The front luggage rack of a small field vehicle is a level frame of round steel tubes, 20 mm across. One lengthwise bar is missing on each side, to keep loads from falling through.

- Datum: the point where the bar's axis meets the axis of the rack's front tube.
- That tube runs 22.5° off square to the bar.
- The rack's rear tube crosses square to the bar, with its axis 497 mm behind the datum.
- All axes lie in one plane, and plates are fixed across the tops and undersides of the tubes.
- A load of 300 N may rest anywhere on the bar.
- The rack is coated after joining and stands in the rain.
- Left and right bars mirror each other. Make 80 a year.

Plates lie across this bar and its neighbours, so it must be as thick as they are: 20 mm. With 300 N in the middle of a 497 mm span it bends with 37 N m. A 1.5 mm wall gives a section modulus of 375 mm³ and so 99 MPa, which mild steel S235 carries easily.

The bar is sawn from straight tube and notched at both ends with a 20 mm cutter, so that it lies round its neighbours and can be welded all the way. The front notch is turned 22.5°, the rear one is square. The tube is cut back 6 mm from each neighbour's axis before notching. This leaves blunt tips, where a full fish mouth would have thin points that burn away in the weld.

Sawn and notched, the same piece fits the other side when it is turned upside down. Only the vent makes it a left or a right bar.

Welded all the way, the bar is a closed hollow. Without a vent, hot air blows through the last of the weld and leaves a pinhole that lets in rain. So a 4 mm hole is drilled in the bar's underside before it is welded in, 60 mm ahead of the rear tube's axis. In the middle of the bar, the hole's edge would triple the 99 MPa to 297 MPa, more than the 235 MPa at which the steel yields. Near the end, 300 N right above the hole gives 42 MPa, and 127 MPa at its edge. The hole is drilled once the bar's side is chosen, as turning the bar over would bring it on top. The program draws the left bar; the right one is its mirror image.

The part in build123d (millimetres):

```python
"""Side slat, as it lies on the left. The datum is at (318, -207.3, 0), and y points to the rear."""

from build123d import *

X, Y, Z = Vector(1, 0, 0), Vector(0, 1, 0), Vector(0, 0, 1)
UP = (Align.CENTER, Align.CENTER, Align.MIN)
RACK_D = 20
RACK_WALL = 1.5
RACK_BEND = 45
NOTCH_BACK = 6
RACK_VENT = 4
VENT_AHEAD = 60  # of the rear tube's axis
RUNNER_X = 186
RACK_BACK_Y = 290
SIDE_HOOP = [(RUNNER_X, -262), (420, -165), (462, RACK_BACK_Y), (RUNNER_X, RACK_BACK_Y)]
SIDE_SLAT_X = 318
CROSS_BAR_Y = (-262, -195, 62)
REAR_RACK_Z = 877
REAR_RAIL_Z = 940
REAR_RACK_Y = (1195, 1735)
REAR_KICK_Y = 1675


def at(point, z_dir=Z, x_dir=None):
    """The place at a point, with its z along z_dir."""
    z_dir = Vector(z_dir).normalized()
    x_dir = Vector(x_dir) if x_dir is not None else Y if abs(z_dir.X) > 0.9 else X
    return Location(Plane(Vector(point), x_dir - z_dir * x_dir.dot(z_dir), z_dir))


def boss(points, along, d, length, mode=Mode.ADD):
    """Cylinders that start at the points."""
    with Locations(*[at(p, along) for p in points]):
        Cylinder(d / 2, length, align=UP, mode=mode)


def bore(points, along, d, depth):
    boss(points, along, d, depth, Mode.SUBTRACT)


def bent(points, radius, size, wall=0, square=False):
    """Rod, round tube or square tube along corner points that lie in one plane."""
    a, b, c = (Vector(p) for p in points[:3])
    with BuildLine() as path:
        FilletPolyline(*points, radius=radius)
    with BuildSketch(Plane(a, (b - a).cross(c - b), b - a)) as section:
        for across, mode in [(size, Mode.ADD)] + [(size - 2 * wall, Mode.SUBTRACT)] * bool(wall):
            RectangleRounded(across, across, 2 * wall - (size - across) / 2, mode=mode) if square else Circle(across / 2, mode=mode)
    sweep(section.sketch, path.wire())


def shortened(points, start, end):
    """A tube's path, cut back at its ends so that notches leave blunt tips."""
    p = [Vector(q) for q in points]
    return [p[0] + (p[1] - p[0]).normalized() * start, *p[1:-1], p[-1] + (p[-2] - p[-1]).normalized() * end]


def notch(point, along, d=RACK_D):
    """The fish mouth where a tube meets another."""
    bore([Vector(point) - Vector(along).normalized() * 1.5 * d], along, d, 3 * d)


HOOP_FRONT = Vector(SIDE_HOOP[1]) - Vector(SIDE_HOOP[0])
REAR_RISE = Vector(0, REAR_RACK_Y[1] - REAR_RACK_Y[0], REAR_RAIL_Z - REAR_RACK_Z)
NOTCHED = {  # the path between the axes of the two tubes that it meets, and the ways that these run
    "side hoop": (SIDE_HOOP, (Y, Y)),
    "side slat": ([Vector(SIDE_HOOP[0]) + HOOP_FRONT * (SIDE_SLAT_X - RUNNER_X) / HOOP_FRONT.X, (SIDE_SLAT_X, RACK_BACK_Y)], (HOOP_FRONT, X)),
    "cross bar": ([(-RUNNER_X, 0), (RUNNER_X, 0)], (Y, Y)),
    "middle slat": ([(0, CROSS_BAR_Y[1]), (0, CROSS_BAR_Y[2])], (X, X)),
    "rear runner": ([(0, 0), (0, REAR_KICK_Y - REAR_RACK_Y[0]), REAR_RISE], (X, X)),
}
name = "side slat"

path, ways = NOTCHED[name]
points = shortened(path, NOTCH_BACK, NOTCH_BACK)
with BuildPart() as part:
    if len(points) > 2:
        bent(points, RACK_BEND, RACK_D, RACK_WALL)
    else:
        run = points[1] - points[0]
        boss(points[:1], run, RACK_D, run.length)
        bore(points[:1], run, RACK_D - 2 * RACK_WALL, run.length)
    notch(path[0], ways[0])
    notch(path[-1], ways[1])
    bore([Vector(path[-1]) - Y * VENT_AHEAD], -Z, RACK_VENT, RACK_D)  # vent in the underside; the right bar is a mirror image, not this one turned over

result = part.part
```
